A hose guide slides along a 60 mm square rail behind a fire hose reel, and this side plate, one of a facing pair, ties its rollers and frame to the carriage; 40 are needed a year, for outdoor use. From the rail's centre, x to the rear and z up, M10 bolts join it to the carriage at (-28, -60) and (28, -60), to two rollers at (-20, 66) and (75, 30), to a 440 mm sheave's spindle at (170, -220), and to a tube frame at (150, 15) and (254, -205). At the ends of its travel it must pass over the rail's end blocks, 70 mm square, and the hose can load the sheave so that each plate takes 1.4 kN in any direction.

Seven bolts in one plane call for a flat plate: 6 mm mild steel, laser cut and painted, with 11 mm holes throughout. The same plate serves both sides.

The carriage bolts settle the thickness. The sheave hangs 233 mm from their middle, and they are 56 mm apart, so 1.4 kN puts 1.4 × 233 / 56 = 5.8 kN on each, and 6.5 kN with its direct share. On a 10 mm bolt in 6 mm plate that is about 109 MPa.

The plate has to surround the rail, because rollers sit above it and the sheave below. It does so with a jaw open to the front, 74 mm high, which clears the end blocks by 2 mm above and below and 3 mm behind. The jaw also lets the plate be pushed on from the rear with the rail already assembled. Behind it about 130 mm of plate joins the upper and lower parts.

CAD program (CadQuery, mm):

```python
"""Sheave bracket. Its jaw reaches round the rail's end blocks.

x runs to the rear and z up; the rail's centre lies at x = 2355, z = 865, and the middle of the plate's thickness at y = 0.
"""

import cadquery as cq

SIDES = NEAR, FAR = -1, 1
CLEAR = {4: 4.5, 5: 5.5, 6: 6.6, 8: 9, 10: 11, 12: 13.5, 14: 15.5, 16: 17.5, 20: 22}  # ISO 273 clearance holes
BAR = (2355, 865)
BAR_END = (130, 70, 10)
BRACKET_BOLTS = [(BAR[0] + s * 28, BAR[1] - 60) for s in SIDES]
GUIDE_T = 6
SHEAVE = (2525, 645)
GUIDE_ROLLERS = ((2505, 1045), (2795, 695))
GUIDE_FOOT_Z = 880
TIE_REACH = 85
LIFT_ROLLERS = ((2335, 931), (2430, 895))

GUIDE_TOP, GUIDE_REAR, GUIDE_HUB = [cq.Vector(x, 0, z) for x, z in (*GUIDE_ROLLERS, SHEAVE)]
LOWER_WAY = (GUIDE_REAR - GUIDE_HUB).normalized()
GUIDE_TIE, GUIDE_FOOT = ((p.x, p.z) for p in (GUIDE_HUB + LOWER_WAY * TIE_REACH, cq.Vector(GUIDE_TOP.x, 0, GUIDE_FOOT_Z)))


def plate(*corners):
    """A plate of the guide's thickness about y = 0; a third number rounds that corner."""
    body = (
        cq.Workplane("XZ", origin=(0, GUIDE_T / 2, 0))
        .polyline([c[:2] for c in corners])
        .close()
        .extrude(GUIDE_T)
    )
    for c in corners:
        if len(c) > 2:
            body = body.edges("|Y").edges(cq.selectors.NearestToPointSelector((c[0], 0, c[1]))).fillet(c[2])
    return body


(x, z), jaw = BAR, BAR_END[1] / 2 + 2
(ax, az), (bx, bz) = LIFT_ROLLERS

bracket = plate(
    (2305, z - jaw),
    (x + jaw + 1, z - jaw, 5),
    (x + jaw + 1, z + jaw, 5),
    (ax - 24, z + jaw, 8),
    (ax - 24, az + 24, 20),
    (ax + 40, az + 24, 40),
    (bx + 30, bz + 16, 30),
    (GUIDE_FOOT[0] + 18, GUIDE_FOOT_Z + 22, 15),
    (GUIDE_FOOT[0] + 28, z - jaw, 40),
    (GUIDE_TIE[0] + 34, GUIDE_TIE[1] - 14, 20),
    (SHEAVE[0], SHEAVE[1] - 24, 30),
    (2305, 655, 20),
)
holes = (
    cq.Workplane("XZ", origin=(0, GUIDE_T, 0))
    .pushPoints([SHEAVE, GUIDE_TIE, GUIDE_FOOT, *BRACKET_BOLTS, *LIFT_ROLLERS])
    .circle(CLEAR[10] / 2)
    .extrude(2 * GUIDE_T)
)

result = bracket.cut(holes)
```
